At the tip of a blade-shaped vacuum gripper, four air channels have to be closed, tight to the outside and to each other at 95% vacuum. Taking y from mid-width and z from the suction face, the blade's end measures 130×16 mm, with corners of 4 mm radius at the back and 1.5 mm at the suction face, its channels are 14.7×7.2 mm with 1.5 mm corners at y=±10.35 and ±27.55, z=9.4, and two 3.3 mm screw channels at y=±56, z=8 take 4.2 mm tapping screws with heads 8 mm wide and 3.5 mm high. A 3 mm cellular rubber seal is available; the closure may add 10 mm to the length, must not catch on goods, and comes off to load nuts into the blade. Volume: 300 a year.

A plate 4.5 mm thick is enough, because the vacuum only pulls it onto the blade, with at most about 0.095 × 74 × 11.4 = 80 N.

A 2 mm deep pocket holds the seal and squeezes it from 3 to 2 mm, while the plate round it seats metal to metal. Four solid spigots pass through the seal and 2 mm into the channels, with 0.3 mm play. They locate the plate and keep the seal from being drawn in.

The screw heads lie flush in 3.5 mm counterbores, and the outer rim is rounded to 1 mm, so the tip slides past goods on its way in. The price is only 1 mm of metal under each head, so the screws need a torque limit.

On the way out the tip must not catch either, so the plate's back corners have the blade's 4 mm radius: with 3 mm, a sharp edge would stand 0.4 mm proud at each. The 0.3 mm play in spigots and screw holes can still set the plate off, by up to 0.3 × 61/56 = 0.33 mm near a corner if it sits askew, so its rim toward the blade has a 0.4 mm chamfer. On the way in, the blade's own edge can stand proud by as much, so the blade's designer is asked for a 0.4 mm chamfer round its end too.

It is milled from 6061-T6 flat bar, which needs no tooling of its own.

CAD program (CadQuery, mm):

```python
"""Blind cover. X is the brief's y, and Y its z; Z = 0 is the outer face, and the blade lies toward -Z."""

import cadquery as cq

WIDTH = 130
THICK = 16
LIP_R = 1.5
COVER_CORNER_R, COVER_EDGE_R = 4, 1  # the cover's back corners are like the blade's; its outer rim is rounded
COVER_INNER_EDGE = 0.4  # chamfer of the rim toward the blade: covers the play, which sets the cover off by up to 0.33
BLIND_COVER_T = 4.5
WALL = 1.8
PANEL_T = 2
CHAMBER_H = 2
CHAMBER_Z = PANEL_T + CHAMBER_H
LEAD_IN = 0.3
SPINE_W = 6  # the blade's middle web, between the two inner channels
BACK_WALL, WEB = 3, 2.5  # their ends are the seal's lands: toward the back, and between two channels on one side
CHANNEL_Z0, CHANNEL_Z1, CHANNEL_R = CHAMBER_Z + WALL, THICK - BACK_WALL, 1.5
CHANNEL_W, CHANNEL_H, CHANNEL_Z = 14.7, CHANNEL_Z1 - CHANNEL_Z0, (CHANNEL_Z0 + CHANNEL_Z1) / 2
WEB_Y = SPINE_W / 2 + CHANNEL_W + WEB / 2
CHANNEL_YS = [s * WEB_Y + side * (WEB + CHANNEL_W) / 2 for s in (-1, 1) for side in (-1, 1)]
CHANNELS = [(y, CHANNEL_Z) for y in CHANNEL_YS]
COVER_SCREW_Y, COVER_SCREW_Z = 56, 8
COVER_SCREWS = [(s * COVER_SCREW_Y, COVER_SCREW_Z) for s in (-1, 1)]
ST_CLEAR = 4.8
ST_HEAD_H = 3.5
COUNTERBORE_D = 10
COUNTERBORE_EDGE = 0.5
SPIGOT_H, SPIGOT_PLAY = 2, 0.3
SPIGOT_L, SPIGOT_W, SPIGOT_R = CHANNEL_W - 2 * SPIGOT_PLAY, CHANNEL_H - 2 * SPIGOT_PLAY, CHANNEL_R - SPIGOT_PLAY
POCKET_MARGIN, POCKET_DEPTH = 2.5, 2  # round the row of spigots


def blade_outline(back_r):
    """The blade seen from its end: nearly square on the suction side, round on the back."""
    return (
        cq.Sketch()
        .push([(0, THICK / 2)])
        .rect(WIDTH, THICK)
        .reset()
        .vertices(">Y")
        .fillet(back_r)
        .reset()
        .vertices("<Y")
        .fillet(LIP_R)
        .reset()
    )


def round_the_spigots(margin):
    """The outline of the seal, or of its pocket."""
    return (
        cq.Sketch()
        .push([(0, CHANNEL_Z)])
        .rect(2 * (CHANNEL_YS[-1] + margin) + SPIGOT_L, SPIGOT_W + 2 * margin)
        .reset()
        .vertices()
        .fillet(SPIGOT_R + margin)
        .reset()
    )


outline = blade_outline(COVER_CORNER_R)
thickness = BLIND_COVER_T

cover = (
    cq.Workplane("XY")
    .placeSketch(outline)
    .extrude(-thickness)
    .faces(">Z")
    .edges()
    .fillet(COVER_EDGE_R)
    .faces("<Z")
    .edges()
    .chamfer(COVER_INNER_EDGE)
)
cover = (
    cover.copyWorkplane(cq.Workplane("XY"))
    .pushPoints(COVER_SCREWS)
    .cboreHole(ST_CLEAR, COUNTERBORE_D, ST_HEAD_H)
    .faces(">Z")
    .edges(cq.selectors.RadiusNthSelector(-1))
    .chamfer(COUNTERBORE_EDGE)
)

pocket = (
    cq.Workplane("XY", origin=(0, 0, -thickness))
    .placeSketch(round_the_spigots(POCKET_MARGIN))
    .extrude(POCKET_DEPTH)
)

spigots = (
    cq.Workplane("XY", origin=(0, 0, POCKET_DEPTH - thickness))
    .pushPoints(CHANNELS)
    .rect(SPIGOT_L, SPIGOT_W)
    .extrude(-POCKET_DEPTH - SPIGOT_H)
    .edges("|Z")
    .fillet(SPIGOT_R)
    .faces("<Z")
    .edges()
    .chamfer(LEAD_IN)
)

result = cover.cut(pocket).union(spigots)
```
